The foot of a telescopic handle post needs a guide that also ends its travel, up and down, when the height latch is open. Measured from the post's foot at the middle setting, the post is a tube of 32 × 17 mm outside and 28.4 × 13.4 mm inside, with a 4 mm cross pin 14 mm up; the tube that it slides in is 40.8 × 18.8 mm inside, with 6.4 mm corners. The post travels 99 mm each way: a 6 mm bolt across the outer tube has its top 103 mm below the foot, and a screw that sticks 4 mm in from the rear wall has its underside 135.8 mm above it. Leaning on the grip presses the foot forward with about 1.05 kN; rain can get in, and 4,000 a year are needed.

The two stops fix the length. With 99 mm of travel each way, the plug must reach from 4 mm below the post's foot to 36.8 mm above it, so it is 40.8 mm long.

It is a U of glass-filled nylon. The floor lies under the post, and two 3.85 mm walls stand before and behind it and fill the gap to the outer tube. They leave 0.2 mm of play a side, fore and aft as well as across: in the middle they stand 0.3 mm off the tube, but their rounded corners meet its corners first. The post presses on the front wall over about 9 × 37 mm, or 3 MPa on average. The wall hands the 1.05 kN to the tube along two lines by its corners, 8.7 mm apart, so it also bends: with the load in the middle, 28 N/mm × 8.7 mm / 4 on a 3.9 mm wall makes about 24 MPa, and moist glass-filled nylon bears about 100 MPa. The rear wall's top edge meets the screw, while the post itself passes the screw's tip.

A tongue of 8 × 13 mm goes up into the post and takes the cross pin, so the plug can't be left behind. It is cored below the pin to avoid a thick lump. The part is moulded, parted in its middle plane, with 0.6° of draft on the guiding faces; no slide is needed.

CAD program (build123d, mm):

```python
"""Post plug. Guides the post's foot in the outer tube and ends its travel both ways. Y runs up the post, whose foot is at Y = 136 in the middle setting; X points forward."""

import math
from build123d import *

def polar(r, angle, about=(0, 0)):
    return (about[0] + r * math.cos(math.radians(angle)), about[1] + r * math.sin(math.radians(angle)))


def turned(point, angle):
    return polar(math.hypot(*point), math.degrees(math.atan2(point[1], point[0])) + angle)


SIDES = (1, -1)
DRAFT = 1  # mouldings
LEAST_DRAFT = 0.6  # seats, ribs and bores
TUBE = (44, 22, 8)  # depth, width, corner
TUBE_WALL = 1.6
JUNCTION_BOLTS = [polar(30, angle) for angle in (90, 232, 308)]
POST, POST_WALL, POST_SPAN = (32, 17, 4), 1.8, (136, 516)
STEP = 33
STEPS = 3
PLUG_PIN = 150
COLLAR_SCREW = 274
PLUG_SPAN = (JUNCTION_BOLTS[0][1] + 3 + STEP * STEPS, COLLAR_SCREW - 2.2 - STEP * STEPS)  # meets the junction's bolt and the collar's screw


def rounded(corners):
    """A polygon through (x, y) or (x, y, corner radius)."""
    ends = []
    for before, here, after in zip(corners[-1:] + corners[:-1], corners, corners[1:] + corners[:1]):
        point = Vector(*here[:2])
        back, ahead = (Vector(*before[:2]) - point).normalized(), (Vector(*after[:2]) - point).normalized()
        half, radius = math.acos(back.dot(ahead)) / 2, here[2] if len(here) > 2 else 0
        middle = point + (back + ahead).normalized() * (radius / math.sin(half) - radius)
        ends.append((point + back * (radius / math.tan(half)), middle, point + ahead * (radius / math.tan(half))))
    return chained(ends)


def chained(arcs):
    with BuildSketch() as sketch:
        with BuildLine():
            for (start, middle, end), following in zip(arcs, arcs[1:] + arcs[:1]):
                if (start - end).length > 1e-6:
                    ThreePointArc(start, middle, end)
                if (following[0] - end).length > 1e-6:
                    Line(end, following[0])
        make_face()
    return sketch.sketch


def oblong(width, height, radius=0, at=(0, 0), angle=0):
    corners = [turned((x * width / 2, y * height / 2), angle) for x, y in ((1, 1), (-1, 1), (-1, -1), (1, -1))]
    return rounded([(at[0] + x, at[1] + y, radius) for x, y in corners])


def between(x, y, radius=0):
    return oblong(abs(x[1] - x[0]), abs(y[1] - y[0]), radius, (sum(x) / 2, sum(y) / 2))


def disc(diameter, *places):
    with BuildSketch() as sketch:
        with Locations(*(places or [(0, 0)])):
            Circle(diameter / 2)
    return sketch.sketch


def grown(section, by):
    return (section[0] + 2 * by, section[1] + 2 * by, section[2] + by)


ADD, CUT, KEEP = Mode.ADD, Mode.SUBTRACT, Mode.INTERSECT
ALONG_Y = Plane((0, 0, 0), x_dir=(1, 0, 0), z_dir=(0, 1, 0))  # sketch in x and -z


def slab(sketch, start, end, draft=0.0, mode=ADD, on=Plane.XY):
    """Extrudes a sketch from one height over its plane to another, narrowing by the draft."""
    way = on.z_dir * math.copysign(1, end - start)
    faces = [face if face.normal_at().dot(way) > 0 else -face for face in (on.offset(start) * sketch).faces()]
    extrude(faces, abs(end - start), dir=way, taper=draft, mode=mode)


def astride(sketch, half, draft=DRAFT, mode=ADD, middle=0):
    """Extrudes a sketch to both sides of the parting."""
    for way in SIDES:
        slab(sketch, middle, middle + way * half, draft, mode)


def pockets(sketch, face, floor, draft=DRAFT):
    """Sinks a pocket into both sides."""
    for way in SIDES:
        slab(sketch, way * face, way * floor, draft, CUT)


low, high = PLUG_SPAN
outer, inner, bore = TUBE[0] / 2 - TUBE_WALL - 0.3, POST[0] / 2 + 0.25, grown(POST, -POST_WALL - 0.2)
with BuildPart() as plug:
    astride(between((-outer, outer), (low, high)), 10, LEAST_DRAFT)
    slab(oblong(*grown(TUBE, -TUBE_WALL - 0.2)), low, high, mode=KEEP, on=ALONG_Y)
    pockets(between((-inner, inner), (POST_SPAN[0] - 0.1, high + 5)), 10, 0, LEAST_DRAFT)
    with BuildPart():
        astride(between((-4, 4), (POST_SPAN[0] - 1, PLUG_PIN + 4.5), 0.5), bore[1] / 2, LEAST_DRAFT)
        pockets(between((-1.5, 1.5), (low + 2.5, PLUG_PIN - 4.5), 1), bore[1] / 2, 0)
    slab(disc(4, (0, PLUG_PIN)), -10, 10, mode=CUT)

result = plug.part
```
